Three open roller chains carry the drive of a sewer crawler from shaft to shaft, and both ends of each need a ten-tooth chain wheel, which makes 360 a year. The chain is ISO 083: 12.7 mm pitch, 7.75 mm rollers, 4.88 mm between the inner plates, and plates 10.3 mm high. The wheel sits on an 18 mm shaft that has a 4 mm cross hole 8.5 mm to one side of the chain's centre plane, with the next part 14.5 mm from that plane on the same side; it passes 15 N m at peak, wet with sewage and oiled only after washing.

Ten teeth at 12.7 mm pitch give a pitch radius of 20.55 mm, so 15 N m pulls the chain with 730 N. The teeth are 4.4 mm wide to run between plates 4.88 mm apart, and they taper to 2.4 mm at the 46 mm tip so that the links find their way on.

The hub goes on the side of the shaft's cross hole and ends 12.5 mm from the chain's centre, 2 mm short of the neighbour. Its diameter is 26 mm: the link plates' edges come in to 20.55 − 5.15 = 15.4 mm radius and pass over it.

A 4 mm pin through hub and shaft carries the torque; the one wheel on a hollow shaft has two short pins instead, one from each side. Each end sees 15/0.018 = 833 N, or 66 MPa in shear. The hole is 3.98 mm, so the pin is held by the hub.

The blank is turned from 303 stainless and the teeth are milled while the hub is gripped. The steel isn't hardened, so the teeth will wear and the wheel is a spare part.

The model, in CadQuery:

```python
"""Sprocket."""

from math import cos, pi, radians, sin
import cadquery as cq

TIGHT = 0.02  # off the hole, for a bought pin or a bearing's outer ring
LEAD = 0.5  # lead-in chamfer
CHAIN_083 = (12.7, 7.75, 4.88, 1.3, 10.3, 12.9)
TEETH = 10
SHAFT_D = 18
SPROCKET_HUB = 26
SPROCKET_REACH = 12.5
SPROCKET_PIN = 8.5


def polar(radius, angle):
    return cq.Vector(radius * cos(radians(angle)), radius * sin(radians(angle)))


def pitch_radius(chain, teeth):
    return chain[0] / 2 / sin(pi / teeth)


def roller_gap(chain, teeth, half):
    """The tooth gap of an ISO 606 sprocket on +x, cut `half` to each side of z = 0."""
    seat, flank, wrap = chain[1] / 2 + 0.125, 0.12 * chain[1] * (teeth + 2), 118
    centre = cq.Vector(pitch_radius(chain, teeth), 0)
    end = centre + polar(seat, wrap)
    pivot = centre + polar(seat + flank, wrap)
    middle, top = (pivot + polar(flank, wrap + 180 + turn) for turn in (15, 30))
    return (
        cq.Workplane("XY")
        .moveTo(end.x, -end.y)
        .threePointArc((centre.x - seat, 0), (end.x, end.y))
        .threePointArc((middle.x, middle.y), (top.x, top.y))
        .lineTo(top.x + 3, top.y)
        .lineTo(top.x + 3, -top.y)
        .lineTo(top.x, -top.y)
        .threePointArc((middle.x, -middle.y), (end.x, -end.y))
        .close()
        .extrude(half, both=True)
    )


def sprocket(chain, teeth, bore, hub, reach):
    """Teeth about z = 0, hub on +z."""
    half, tip = round(0.45 * chain[2], 1), round(2 * pitch_radius(chain, teeth) + 0.42 * chain[0])
    bore_r, hub_r, tip_r = bore / 2, hub / 2, tip / 2
    body = (
        cq.Workplane("XZ")
        .polyline([
            (bore_r, LEAD - half),
            (bore_r + LEAD, -half),
            (tip_r - 3.5, -half),
            (tip_r, 1 - half),
            (tip_r, half - 1),
            (tip_r - 3.5, half),
            (hub_r, half),
            (hub_r, reach - LEAD),
            (hub_r - LEAD, reach),
            (bore_r + LEAD, reach),
            (bore_r, reach - LEAD),
        ])
        .close()
        .revolve(360, (0, 0), (0, 1))
    )
    gap = roller_gap(chain, teeth, half)
    for i in range(teeth):
        body = body.cut(gap.rotate((0, 0, 0), (0, 0, 1), i * 360 / teeth))
    return body


blank = sprocket(CHAIN_083, TEETH, SHAFT_D, SPROCKET_HUB, SPROCKET_REACH)
cross_hole = (
    cq.Workplane("YZ", origin=(0, 0, SPROCKET_PIN))
    .circle((4 - TIGHT) / 2)
    .extrude(30, both=True)
)

result = blank.cut(cross_hole)
```
